We need the lit blue grip of a 45-degree selector switch, turned in gloves and hosed from the front. z runs forward from the panel face.

- Rotor: ends at z 8.15; socket 10.9 mm there, 10.6 at z -6.8. Windows at three and nine o'clock, 5.8 mm wide, z -6.5 to -4.35. Notches to radius 6.2 and z 4.6: 5.3 mm wide at three and nine, 2.3 wide 53 degrees above these, 1.3 wide 53 below.
- Cap: 12.8 mm bore, z 8.3 to 9.5, outside 19.3 to 19.5 mm.
- Bezel: bore 25.8 mm, front z 10. A snap ring fills it up to z 5.7.
- Seal: sits on 21.8 mm, z 6 to 9.1.
- A white polycarbonate pointer, 1 mm thick, lies flush in the grip's top and upper end.

Light comes up the axis and needs 7 mm. Loads: 2 N m, 200 N push, 50 N pull or sideways. Stay within 30 mm of the panel and a 30 mm pitch. Yearly need: 200,000.

Translucent blue polycarbonate passes the light, takes knocks and bonds to the pointer, over which it is injection moulded.

The blade is 28.2 mm long and reaches z 26. It is waisted from about 7.8 to 6.2 mm at its base for grip. It is hollow to carry light, with 1.5 mm sides and a 2.1 mm front, so 1.1 mm of unbroken wall stays under the pointer. The hollow stops about 4 mm short of each end so that its core draws through the skirt.

Behind the 25.4 mm disc, the skirt carries the seal. The hub runs in the cap at 12.6 mm, and its shoulder takes the push on the rotor's end.

A 4.2 mm slot splits the hub into two arms round an 8 mm light way. Their barbs catch the windows by about 0.6 mm. Six keys take the torque, so the barbs only resist pull. The unequal keys fit one way round. Two slides free the barbs.

CAD program (CadQuery, mm):

```python
"""Handle."""

from math import asin, cos, radians, sin, sqrt, tan
import cadquery as cq

FIT = 0.05
DRAFT, FILLET = 1, 0.4
SLOPE = tan(radians(DRAFT))
LEAD_W = 0.15
DISC_R, DISC_EDGE_Z, DISC_CROWN_Z = 12.7, 10.5, 12
DISC_BACK_R, DISC_BACK_Z = 12.5, 9.1  # the rim tapers clear of the bezel's bore
SKIRT_R, SKIRT_IN_R, SKIRT_Z, CEILING_Z = 10.9, 9.9, 6, 9.8
BLADE_Z, FRONT_Z, FRONT_R = 10.3, 26, 54
BLADE_R, BLADE_END_W, BLADE_WAIST_W, BLADE_CORNER = 14.1, 8.6, 6.2, 2.5
BLADE_DRAFT, BLADE_EDGE = 3, 0.4
BLADE_WALL, FRONT_WALL, HOLLOW_CORNER = 1.5, 2.1, 0.7
HOLLOW_R = 9.8  # about 4 mm short of the blade at each end, so that its core draws through the skirt
POINTER_W, POINTER_T, POINTER_Y, POINTER_Z = 2.9, 1, 2.1, 12
JOURNAL_R, HUB_SLOT, ARM_Z = 6.3, 4.2, -6.5  # hub, split for the blade's core into two snap arms
KEY_R, KEY_Z = 6.15, 4.8
KEYS = [(0, 5.2), (53, 2.2), (-53, 1.2)]  # angle and width on each arm, unequal so that it fits one way only
BARB_R = 5.95
BARB_W = 5
BARB_Z = -4.5
BARB_LAND = 0.4
LIGHT_R = 4
ROTOR_Z = 8.15
SOCKET_R = 5.3
CORE_TAPER = 0.15
CAP_IN_R = 8.85


def blade_outline(z, wall, radius, corner):
    """The waisted section of the blade at height z, or of its hollow."""
    inset = wall + (z - BLADE_Z) * tan(radians(BLADE_DRAFT))
    hollowing = (BLADE_END_W - BLADE_WAIST_W) / 2
    flank_r = (BLADE_R ** 2 + hollowing ** 2) / (2 * hollowing)
    outline = (
        cq.Sketch()
        .circle(radius)
        .parray(BLADE_WAIST_W / 2 + flank_r, 0, 360, 2)
        .circle(flank_r + inset, mode="s")
        .reset()
        .vertices()
        .fillet(corner)
        .reset()
    )
    return outline.moved(cq.Location((0, 0, z)))


def blade_form(low, high, front_z):
    """A loft between two outlines, its front arched from end to end."""
    arch = (
        cq.Workplane("YZ")
        .center(0, FRONT_Z - FRONT_R)
        .circle(FRONT_R - FRONT_Z + front_z)
        .extrude(BLADE_END_W, both=True)
    )
    form = cq.Workplane("XY").placeSketch(low, high).loft().intersect(arch)
    return form.faces(">Z").edges().fillet(BLADE_EDGE)


def blade(inset=0):
    """The grip, its ends and front set in by inset."""
    top = FRONT_Z + 1
    lean = (top - BLADE_Z) * tan(radians(BLADE_DRAFT))
    return blade_form(blade_outline(BLADE_Z, 0, BLADE_R - inset, BLADE_CORNER),
                      blade_outline(top, 0, BLADE_R - inset - lean, BLADE_CORNER - lean), FRONT_Z - inset)


def pointer_room():
    """The stripe over the blade's top and down its face, only part of a wall deep."""
    return (
        cq.Workplane("XY", origin=(0, POINTER_Y + BLADE_R, POINTER_Z))
        .slot2D(2 * BLADE_R, POINTER_W, 90)
        .extrude(FRONT_Z, taper=DRAFT / 2)
        .cut(blade(POINTER_T))
    )


def drive_keys(play=0):
    """The keys on the handle's hub or, with play, their notches inside the rotor."""
    in_r, out_r = LIGHT_R + FILLET, KEY_R + play
    low_z = KEY_Z - 4 * play
    lean = SLOPE * (ROTOR_Z - low_z)
    ring = (
        cq.Workplane("YZ")
        .polyline([(in_r, ROTOR_Z), (out_r, ROTOR_Z), (out_r - lean, low_z), (in_r + lean, low_z)])
        .close()
        .revolve(360, (0, 0, 0), (0, 1, 0))
    )
    keys = cq.Workplane("XY")
    for angle, width in KEYS:
        half_w = width / 2 + play
        key = (
            cq.Workplane("YZ")
            .polyline([(-half_w, ROTOR_Z), (half_w, ROTOR_Z), (half_w - lean, low_z), (lean - half_w, low_z)])
            .close()
            .extrude(2 * KEY_R)
            .rotate((0, 0, 0), (0, 0, 1), angle)
            .intersect(ring)
        )
        keys = keys.union(key)
    return keys.union(keys.mirror("YZ"))


def light_core():
    """The way for the light through the hub, and the slot between the snap arms."""
    core_r = LIGHT_R + CORE_TAPER
    slot_x = HUB_SLOT / 2
    slot_y = sqrt(core_r ** 2 - slot_x ** 2)
    return (
        cq.Workplane("XY", origin=(0, 0, ARM_Z))
        .moveTo(slot_x, -CAP_IN_R)
        .lineTo(slot_x, -slot_y)
        .threePointArc((core_r, 0), (slot_x, slot_y))
        .lineTo(slot_x, CAP_IN_R)
        .lineTo(-slot_x, CAP_IN_R)
        .lineTo(-slot_x, slot_y)
        .threePointArc((-core_r, 0), (-slot_x, -slot_y))
        .lineTo(-slot_x, -CAP_IN_R)
        .close()
        .extrude(CEILING_Z - ARM_Z, taper=DRAFT / 2)
    )


recess = True

tip_r = SOCKET_R - FIT
# Two barbs
handle = (
    cq.Workplane("YZ")
    .polyline([(0, ARM_Z), (tip_r - LEAD_W, ARM_Z), (BARB_R, BARB_Z - BARB_LAND), (BARB_R, BARB_Z), (0, BARB_Z)])
    .close()
    .revolve(360, (0, 0, 0), (0, 1, 0))
    .intersect(cq.Workplane("XY").box(2 * DISC_R, BARB_W, 2 * CEILING_Z))
)
# Keyed hub, filling the rotor's socket; its root runs in the spring cap and bears on the rotor's end
hub = (
    cq.Workplane("YZ")
    .polyline([(0, ARM_Z), (tip_r, ARM_Z), (tip_r + CORE_TAPER, ROTOR_Z), (JOURNAL_R, ROTOR_Z),
               (JOURNAL_R, CEILING_Z), (0, CEILING_Z)])
    .close()
    .revolve(360, (0, 0, 0), (0, 1, 0))
)
handle = handle.union(hub)
catches = handle.edges().filter(
    lambda e: e.geomType() == "CIRCLE" and abs(e.Center().z - BARB_Z) < FIT and e.radius() < tip_r + CORE_TAPER
)
handle = catches.fillet(FILLET / 2)
handle = handle.union(drive_keys()).cut(light_core())
# Domed disc, and the skirt that carries the seal
crown_drop = DISC_CROWN_Z - DISC_EDGE_Z
crown_r = (DISC_R ** 2 + crown_drop ** 2) / (2 * crown_drop)
crown_mid = asin(DISC_R / crown_r) / 2
disc = (
    cq.Workplane("YZ")
    .moveTo(0, DISC_CROWN_Z)
    .threePointArc((crown_r * sin(crown_mid), DISC_CROWN_Z - crown_r * (1 - cos(crown_mid))), (DISC_R, DISC_EDGE_Z))
    .lineTo(DISC_BACK_R, DISC_BACK_Z)
    .lineTo(SKIRT_R + FILLET / 2, DISC_BACK_Z)
    .tangentArcPoint((SKIRT_R, DISC_BACK_Z - FILLET / 2), relative=False)
    .lineTo(SKIRT_R, SKIRT_Z)
    .lineTo(SKIRT_IN_R + SLOPE * (CEILING_Z - SKIRT_Z), SKIRT_Z)
    .lineTo(SKIRT_IN_R, CEILING_Z)
    .lineTo(0, CEILING_Z)
    .close()
    .revolve(360, (0, 0, 0), (0, 1, 0))
)
handle = handle.union(disc)
# Blade, cored from behind to take the light
hollow = blade_form(blade_outline(CEILING_Z, BLADE_WALL, HOLLOW_R, HOLLOW_CORNER),
                    blade_outline(FRONT_Z, BLADE_WALL, HOLLOW_R - SLOPE * (FRONT_Z - CEILING_Z), HOLLOW_CORNER),
                    FRONT_Z - FRONT_WALL)
handle = handle.union(blade()).cut(hollow)
if recess:
    handle = handle.cut(pointer_room())

result = handle
```
